Forty times a year, a marking robot's nose needs an upright shell that stands on the nose plate (top at z = 283, front edge at y = 634) and holds up the front of the cover. From the ground under the drive axle (x right, y forward), the cover's underside is 438 high at y = 570, falls 2.7° rearward and slopes down 25° beyond x = ±87, with M5 screws at (±108, 524); side plates stand at x = ±153 at y = 500 and close in by 1.5° a side. A beam 104 long and 36 high, centred on y = 512, ends at both flanks and brings in up to 84 N·m about x on each from a kerb blow. The front carries a 22 mm bumper tube at z = 301 and a lamp at z = 346, with M4 screws 102 apart and an 11 mm lead hole at x = -25; a 22.3 mm port goes in the right flank at y = 388, z = 366.

One folded blank of 2 mm 5052 does the whole job: a front face, two bevels, two cheeks and two top flanges, with six straight bends. It can be welded to plate, beam and bumper, and needs no tooling.

The front leans back by 22°. The bevels lead round to the cheeks, which run back to about y = 293 and stand 1.5 mm inside the side plates at their foot. The beam's moment acts in the plane of the cheeks, where sheet is stiff.

The flanges follow the cover's 25° slope, so that it lies flat on them. They reach in to x = 96 only round the cover screws and are about 20 mm wide further back.

Holes of 6.4 mm on the flanges and 5.4 mm beside the lamp take self-clinching M5 and M4 nuts, because the inside can't be reached once the cover is on. On the outside, the lower edge stays 0.75 mm above the nose plate, as a gap for the weld. It is cut square to the leaning sheet, so the front's inner edge lies 2 × sin 22° = 0.75 mm lower and just touches the plate.

The model, in CadQuery:

```python
"""Nose cowl. A front face, two bevels and two cheeks, whose top flanges carry the cover."""

import math
from itertools import combinations
import cadquery as cq

SHEET = 2
SIDE_T = 3
COVER_T = 1.5
HULL_HALF, TAPER = 169, 1.5  # over the side plates at the axle; they close in toward the nose
SLOPE = 55  # tail plate and front slope
KNEE_Y = 321
NOSE_Z = 281
NOSE_HALF = 98
NOSE_RIM = 322
BAND = 38
COWL_LEAN, CHEEK_LEAN, COWL_FOOT_Y = 22, 5, 632
ROOF_Y, ROOF_Z, ROOF_FALL = 572, 440, 2.7  # the roof's front edge, and its fall toward the tail
CREASE_X, CREASE_FLARE, SHOULDER_SLOPE = 87, 0.85, 25
PEAK_Y = 546
FRONT_COVER_FIX = (108, 524)  # x, y on each shoulder
USB_AT = (388, 366)  # y, z on the right cheek
PANEL_HOLE = 22.3
LAMP_PITCH, LAMP_LEAD_X, LAMP_LEAD_HOLE = 102, -25, 11
NOSE_LAMP_Z = 346
CLINCH = {4: (5.4, 7.9, 2), 5: (6.4, 8.7, 2), 6: (8.7, 11, 4)}
SIDES = (1, -1)  # right, left
HOLE_DEPTH = 4


def sin(angle):
    return math.sin(math.radians(angle))


def cos(angle):
    return math.cos(math.radians(angle))


def tan(angle):
    return math.tan(math.radians(angle))


def plane(point, normal):
    return cq.Plane(cq.Vector(point), normal=cq.Vector(normal))


def offset(base, distance):
    return plane(base.origin + base.zDir * distance, base.zDir)


def X(x):
    return plane((x, 0, 0), (1, 0, 0))


def Y(y):
    return plane((0, y, 0), (0, 1, 0))


def Z(z):
    return plane((0, 0, z), (0, 0, 1))


def corner(*planes):
    """The point where three planes meet."""
    a, b, c = (p.zDir for p in planes)
    da, db, dc = (p.zDir.dot(p.origin) for p in planes)
    return (b.cross(c) * da + c.cross(a) * db + a.cross(b) * dc) * (1 / a.dot(b.cross(c)))


def left(point):
    return cq.Vector(-point.x, point.y, point.z)


def mirrored(facet):
    return [left(p) for p in reversed(facet)]


def on(base, first, second, side=1):
    """A place on a plane where two others cross it, facing outward, on the right or the left."""
    point, normal = corner(base, first, second), base.zDir
    if side < 0:
        point, normal = left(point), left(normal)
    across = cq.Vector(0, 1, 0) if abs(normal.x) > 0.9 else cq.Vector(1, 0, 0)
    return cq.Plane(point, (across - normal * normal.dot(across)).normalized(), normal)


FRONT = plane((0, KNEE_Y, NOSE_Z), (0, sin(SLOPE), -cos(SLOPE)))
ROOF = plane((0, ROOF_Y, ROOF_Z), (0, -sin(ROOF_FALL), cos(ROOF_FALL)))
SHOULDER = plane((CREASE_X, ROOF_Y, ROOF_Z), (tan(SHOULDER_SLOPE), -tan(ROOF_FALL) - tan(CREASE_FLARE) * tan(SHOULDER_SLOPE), 1))
FLOOR_Z = NOSE_Z + SHEET
COWL_FACE = plane((0, COWL_FOOT_Y, FLOOR_Z), (0, cos(COWL_LEAN), sin(COWL_LEAN)))
CHEEK = plane((HULL_HALF - SIDE_T - 1.5, 0, FLOOR_Z), (cos(TAPER), sin(TAPER), tan(CHEEK_LEAN)))
LAMP = on(COWL_FACE, X(0), Z(NOSE_LAMP_Z))
USB = on(CHEEK, Y(USB_AT[0]), Z(USB_AT[1]))


def folded(t, *facets, r=None, corners=2):
    """Bent sheet of thickness t and inside radius r. A facet is its corners on the outer skin, anticlockwise from outside;
    where two facets run along the same line there is a bend. Free corners are rounded."""
    r = r or t
    edges = [list(zip(f, f[1:] + f[:1])) for f in facets]
    normals = [sum((a.cross(b) for a, b in e), cq.Vector()).normalized() for e in edges]
    setbacks, bends = [[0] * len(f) for f in facets], []
    for i, j in combinations(range(len(facets)), 2):
        for m, (a, b) in enumerate(edges[i]):
            way = (b - a).normalized()
            for n, (c, d) in enumerate(edges[j]):
                in_line = all((p - a).cross(way).Length < 1e-4 for p in (c, d))
                if in_line and min((c - a).dot(way), (b - a).Length) - max((d - a).dot(way), 0) > 1:
                    angle = math.degrees(math.atan2(normals[i].cross(normals[j]).dot(way), normals[i].dot(normals[j])))
                    setbacks[i][m] = setbacks[j][n] = (r + t if angle > 0 else r) * tan(abs(angle) / 2)
                    bends.append((i, m, j, n, way, angle))
    flats, solids = [], []
    for sides, normal, back in zip(edges, normals, setbacks):
        limits = [offset(plane(a, normal.cross(b - a)), s) for (a, b), s in zip(sides, back)]
        points = [corner(plane(sides[0][0], normal), limits[k - 1], limits[k]) for k in range(len(sides))]
        face = cq.Face.makeFromWires(cq.Wire.makePolygon(points, close=True))
        free = [p for k, p in enumerate(points) if not back[k - 1] and not back[k]]
        if corners and free:
            face = face.fillet2D(corners, [v for v in face.Vertices() if any((v.Center() - p).Length < 1e-3 for p in free)])
        flats.append(points + points[:1])
        solids.append(cq.Solid.extrudeLinear(face, normal * -t))
    for i, m, j, n, way, angle in bends:
        a, normal = flats[i][m], normals[i]
        start = a + way * max(0, (flats[j][n + 1] - a).dot(way))
        end = a + way * min((flats[i][m + 1] - a).dot(way), (flats[j][n] - a).dot(way))
        section = cq.Face.makeFromWires(
            cq.Wire.makePolygon([start, end, end - normal * t, start - normal * t], close=True)
        )
        centre, axis = (a - normal * (r + t), way) if angle > 0 else (a + normal * r, way * -1)
        solids.append(cq.Solid.revolve(section, abs(angle), centre, centre + axis))
    return solids[0].fuse(*solids[1:], tol=1e-4).clean()


foot, lid = Z(FLOOR_Z + 0.75), offset(SHOULDER, -COVER_T)
brow, chin = corner(COWL_FACE, offset(ROOF, -COVER_T - 0.5), X(CREASE_X - 3)), corner(COWL_FACE, foot, X(NOSE_HALF - 2))
temple = corner(CHEEK, lid, Y(PEAK_Y - 2))
bevel = plane(brow, (temple - brow).cross(chin - brow))
jaw, rear, heel = corner(bevel, CHEEK, foot), offset(FRONT, -BAND - 4), Y(KNEE_Y + 8)
cheek = [jaw, temple, corner(CHEEK, lid, rear), corner(CHEEK, rear, Z(NOSE_RIM - 10)), corner(CHEEK, heel, Z(NOSE_RIM - 10)),
         corner(CHEEK, heel, foot)]
flange = [corner(CHEEK, lid, Y(PEAK_Y - 10)), corner(lid, X(96), Y(PEAK_Y - 10)), corner(lid, X(96), Y(500)), corner(lid, X(120), Y(470)),
          corner(lid, X(124), Y(372)), corner(CHEEK, lid, Y(372))]
right = [[chin, brow, temple, jaw], cheek, flange]

cowl = cq.Workplane(obj=folded(SHEET, [chin, left(chin), left(brow), brow], *right, *map(mirrored, right)))
for s in SIDES:
    fix = on(SHOULDER, X(FRONT_COVER_FIX[0]), Y(FRONT_COVER_FIX[1]), s)
    cowl = cowl.cut(cq.Workplane(fix).workplane(offset=-COVER_T).circle(CLINCH[5][0] / 2).extrude(-HOLE_DEPTH))
cowl = (
    cowl
    .cut(cq.Workplane(LAMP).pushPoints([(s * LAMP_PITCH / 2, 0) for s in SIDES]).circle(CLINCH[4][0] / 2).extrude(-HOLE_DEPTH))
    .cut(cq.Workplane(LAMP).center(LAMP_LEAD_X, 0).circle(LAMP_LEAD_HOLE / 2).extrude(-HOLE_DEPTH))
    .cut(cq.Workplane(USB).circle(PANEL_HOLE / 2).extrude(-HOLE_DEPTH))
)

result = cowl
```
